This is the structural body of a robotic mower's driven wheel. A soft tyre is moulded onto it later. Sizes are in mm, measured outward along the axle from the wheel's inner face.

- Shaft: 15 diameter with two flats 12 apart, from a collar at 2 to its end at 26.9. An M6 screw with a washer of 30 × 1.25 clamps the wheel against the collar.
- Tyre seat: radius 107, from 0 to 42.
- Decorative cover: stands on a face at 34. Five hooks, 72° apart and 12 wide, have their outer faces at radius 93.8 and catch behind a face at 31.
- Axle housing: 39 diameter, reaches to 0.5.
- Loads: 10 N m peak torque, 215 N radial shock.
- Outdoors, wet grass and soil.
- 40,000 a year.

The torque enters through two flats only 9 mm wide, so the hub decides the material. At 10 N m over 23.8 mm of length, the pressure at the flats' edges peaks near 31 MPa. PP-GF30 should bear that briefly, and a polypropylene-based soft tyre bonds to it in the mould.

The wheel is injection moulded with a 3 mm web between 31 and 34, where the hooks need it, and a rim about 3 mm thick. The web lies toward the outside, so ten ribs about 2 mm thick run behind it from hub to rim, down to 10 mm from the inner face. They stay clear of the axle housing. The five hook windows sit midway between ribs.

The hub ends at 27, which is 0.1 beyond the shaft, so the washer clamps plastic and not the shaft's end. A recess of 16.6 mm radius takes the washer.

CAD program (CadQuery, mm):

```python
"""Wheel."""

import cadquery as cq

WALL = 3
CORNER_R, ROOT_R = WALL / 2, 1  # inside corners between walls, and the roots of ribs and bosses
RIM_R = 107
WHEEL_W = 45
WINDOWS, WEB_Y = 5, 34  # the web's outer face, from the inner face
HOOK_R = 93.8
HUB_END = (15, 12)  # diameter and width across the flats
HUB_Z = (2, 27)
RIM_W = WHEEL_W - 3
RIBS, RIB_Z = 10, 10

(z0, z1), under, r = HUB_Z, WEB_Y - WALL, CORNER_R

# The section (r, z, corner radius) of hub, web and rim
section = [
    (0, z0, 0),
    (10.2, z0, 0),
    (10.45, z1 - WALL, r),
    (19.4, z1 - WALL, r + WALL),
    (19.6, under, r),
    (RIM_R - 3.3, under, r),
    (RIM_R - 2.9, 0, 0),
    # The rim's outside, on which the tyre is moulded.
    (RIM_R - 0.3, 0, 0),
    (RIM_R, under, 0),
    (RIM_R - 0.12, RIM_W, 0),
    (RIM_R - 2.9, RIM_W, 0),
    (RIM_R - 3, WEB_Y, r),
    (16.8, WEB_Y, 2 * r),
    (16.6, z1, r),
    (0, z1, 0),
]
profile = cq.Sketch().polygon([(x, z) for x, z, _ in [*section, section[0]]])
for x, z, radius in section:
    if radius:
        profile = profile.reset().vertices(cq.selectors.NearestToPointSelector((x, z, 0))).fillet(radius)
wheel = cq.Workplane("XZ").placeSketch(profile.reset()).revolve(360, (0, 0, 0), (0, 1, 0))

# Ribs under the web, from the hub to the rim
rib = (
    cq.Workplane("XY", origin=(0, 0, under + 0.5))
    .center((9 + RIM_R - 2) / 2, 0)
    .rect(RIM_R - 2 - 9, 2.2)
    .extrude(-(under + 0.5 - RIB_Z), taper=0.6)
    .cut(cq.Workplane("XY", origin=(0, 0, z1 - 1)).circle(37 / 2).extrude(WEB_Y - z1 + 1))
)
for k in range(RIBS):
    wheel = wheel.union(rib.rotate((0, 0, 0), (0, 0, 1), 18 + 360 * k / RIBS))

# The roots of the ribs: all edges of their flanks and undersides but the long free ones
wheel = (
    wheel.faces("%PLANE")
    .filter(lambda f: 5 < f.Center().z < 23)
    .edges()
    .filter(lambda e: e.geomType() != "LINE" or e.Center().z > RIB_Z + 1)
    .fillet(ROOT_R)
)

# Bore with two flats, and its lead-in
d, across_flats = HUB_END[0] + 0.1, HUB_END[1] + 0.1
bore = (
    cq.Workplane("XY", origin=(0, 0, z0 - 1))
    .circle(d / 2)
    .extrude(z1 - z0 + 2)
    .intersect(cq.Workplane("XY").box(across_flats, 2 * d, 4 * z1))
)
lead_in = (
    cq.Workplane("XZ")
    .polyline([(0, z0 - 1), (9.1, z0 - 1), (7.6, z0 + 0.5), (0, z0 + 0.5)])
    .close()
    .revolve(360, (0, 0, 0), (0, 1, 0))
)

# Windows through the web for the hooks
windows = (
    cq.Workplane("XY", origin=(0, 0, WEB_Y - 4))
    .polarArray(HOOK_R - (4 - 0.15) / 2, 180 / WINDOWS, 360, WINDOWS)
    .rect(4 + 0.15, 14)
    .extrude(5)
    .edges("|Z")
    .fillet(0.8)
)

result = wheel.cut(bore).cut(lead_in).cut(windows)
```
